Parcels of up to 200 kg in all stand on a cabinet floor of 2 mm steel, and the middle of that floor is a removable hatch of the same thickness. We need the two lengthwise members that carry hatch and floor along the hatch's long edges. From the floor's centre, those edges lie at ±125 mm. The members end at cross rails whose inner faces are at ±343.5 lengthwise. The hatch is held by four M4 screws from above, at ±225 lengthwise and ±118 across. A lid 204 mm wide must pass up between the two members when the battery is serviced. Below the floor's underside 20 mm are free. Floor and members are welded; the hatch must come off again and again. That makes 120 pieces a year.

One member has to serve two sheets, so I centre it under the hatch's edge: of a 30 mm wide tube, half carries the floor and half the hatch. The way between the two is then 220 mm, and the lid passes.

The free height allows 20 mm. For the check I put half the load, 981 N, on the middle of one rib: 981 × 687 / 4 = 168 N m over a section modulus of about 1,050 mm³ gives 160 MPa. S235 carries that in a 30 × 20 × 2 tube, and a real parcel spreads its weight.

The tube is sawn to 687 mm. Two M4 threads are tapped straight into its upper wall, 7 mm to the hatch's side of its middle. The 2 mm wall gives nearly three turns, enough for screws that only keep the hatch from lifting. They are masked during coating.

CAD program (build123d, mm):

```python
"""Floor rib. Lies half under the cargo floor and half under its hatch.

The origin is the middle of the tube, 125 mm to the side of the floor's centre and 10 mm below the floor's underside.
x runs lengthwise, z up, and the hatch lies toward -y; the second rib is the same piece, turned half a turn about z.
"""

from build123d import *

SIGNS = (1, -1)
TUBE, BEARER = (25, 25, 1.5, 2), (30, 20, 2, 3)  # wide, high, wall, corner
JAMB_X = 346
UPRIGHT_X = JAMB_X + TUBE[0] / 2
RIB_Y = 125
HATCH_SCREW = (225, 118)
DOWN = (0, 0, -1)
CUT = Mode.SUBTRACT
ON_FACE = (Align.CENTER, Align.CENTER, Align.MIN)


def facing(at, way):
    """A place whose z axis points the given way."""
    return Location(Plane(at, z_dir=way))


def rod(points, way, d, length, mode=Mode.ADD):
    with Locations(*(facing(p, way) for p in points)):
        Cylinder(d / 2, length, align=ON_FACE, mode=mode)


def bore(points, way, d, depth):
    rod(points, way, d, depth, CUT)


def pad(size, r, plane=Plane.XY, at=((0, 0),)):
    """Rectangles with round corners; full slots where r is half the width."""
    with BuildSketch(plane) as sketch:
        with Locations(*at):
            if 2 * r < min(size[:2]):
                RectangleRounded(*size[:2], r)
            else:
                SlotOverall(max(size[:2]), min(size[:2]), rotation=90 * (size[1] > size[0]))
    return sketch.sketch


def tube(section, length):
    """Square or rectangular tube along x."""
    w, h, wall, r = section
    extrude(pad((w, h), r, Plane.YZ), length / 2, both=True)
    extrude(pad((w - 2 * wall, h - 2 * wall), r - wall, Plane.YZ), length / 2, both=True, mode=CUT)


BEARER_L = 2 * UPRIGHT_X - BEARER[0]
RIB_THREADS = [(s * HATCH_SCREW[0], HATCH_SCREW[1] - RIB_Y, BEARER[1] / 2) for s in SIGNS]

with BuildPart() as part:
    tube(BEARER, BEARER_L)
    bore(RIB_THREADS, DOWN, 4, BEARER[2] + 1)

result = part.part
```
